A swinging worm housing is pressed into mesh by a spring; this screw loads the spring.

- Datum: the fixed lug's face, 0; distances along the screw's axis.
- Housing: M6 thread from 18 to 27 mm, then a mouth of 10 mm diameter and 7 mm depth.
- Spring: 8 mm outside, 4.8 inside, 12.7 free. It rests on the lug and must be 10.5 long in use, where it gives 187 N. A shim ring, 4 × 8 × 1, lies behind it.
- A fitter with a hex key must reach that load with nothing to measure.
- If the gear forces the housing back by 0.06 mm, the screw must stop it. A jam brings 1.45 kN, of which the spring takes its 187 N.
- To free the worm, the spring has to go slack and the housing swing 3.4 mm toward the lug.
- 130 °C at most; 60 a year.

The screw sets itself: its 9 mm head seats on the floor of the mouth, and the thread's end then holds the shim 11.5 mm from the lug. That leaves the spring exactly 10.5 mm. The head is 5 mm high, so it sits 2 mm below the surface.

A tip 3.9 mm thick runs on through shim and spring. It guides both and ends 0.06 mm short of the lug, where it becomes the stop. In a jam it carries 1.45 − 0.19 = 1.26 kN on 11.9 mm², or 106 MPa, which 303 bears. Its end is faced to suit each gear.

Freeing the worm takes 2.2 mm of spring and 3.4 mm of swing, so six turns of the 1 mm pitch are enough.

Tip, thread and the head's seat are turned in one chucking, since their distances do the setting. 303 cuts freely. The 4 mm hex socket is drilled and broached.

The part in CadQuery (millimetres):

```python
"""Mesh screw. Its head seats on z = 0; the long tip guides the spring and backs it up."""

from math import cos, radians, tan
import cadquery as cq

DRILL_POINT = 140
EDGE = 0.5  # chamfer of edges and lead-ins
BLOCK_FRONT = -138.5
MESH_MOUTH_DEEP = 7
MESH_HEAD_D, MESH_HEAD_T = 9, 5
MESH_KEY, MESH_KEY_DEEP, MESH_KEY_PILOT = 4, 2.5, 4.1
MESH_SCREW_D, MESH_RELIEF_D, MESH_RELIEF_W, MESH_TIP_D = 6, 4.6, 1.5, 3.9
MESH_GAP = 0.06  # the tip is faced to suit, so that it just clears the lug at the wheel's high spot
SPRING_L = 10.5
SHIM_T = 1
LUG_FRONT = -104.5


def half_section(*points):
    """The sketch of a turned piece through points (radius, z)."""
    return cq.Workplane("XZ").polyline(points).close()


def drilled(d, depth):
    """A blind hole with its drill point, down from z = 0."""
    return half_section(
        (0, 0), (d / 2, 0), (d / 2, -depth), (0, -depth - d / 2 / tan(radians(DRILL_POINT / 2)))
    ).revolve(360, (0, 0, 0), (0, 1, 0))


MESH_SEAT_Y = BLOCK_FRONT + MESH_MOUTH_DEEP
MESH_THREAD_L = LUG_FRONT - SPRING_L - SHIM_T - MESH_SEAT_Y


def hexagon(across_flats, z):
    return cq.Workplane("XY", origin=(0, 0, z)).polygon(6, across_flats / cos(radians(30)))


head, crest, relief, tip = (d / 2 for d in (MESH_HEAD_D, MESH_SCREW_D, MESH_RELIEF_D, MESH_TIP_D))
end = MESH_SEAT_Y - LUG_FRONT + MESH_GAP
screw = half_section(
    (0, end), (tip, end), (tip, -MESH_THREAD_L), (crest - EDGE, -MESH_THREAD_L), (crest, EDGE - MESH_THREAD_L),
    (crest, -MESH_RELIEF_W), (relief, -MESH_RELIEF_W), (relief, 0), (head, 0), (head, MESH_HEAD_T - EDGE),
    (head - EDGE, MESH_HEAD_T), (0, MESH_HEAD_T),
).revolve(360, (0, 0, 0), (0, 1, 0))
# the broach's pilot
screw = screw.cut(drilled(MESH_KEY_PILOT, MESH_KEY_DEEP + EDGE).translate((0, 0, MESH_HEAD_T)))
screw = screw.cut(hexagon(MESH_KEY, MESH_HEAD_T).extrude(-MESH_KEY_DEEP))

result = screw
```
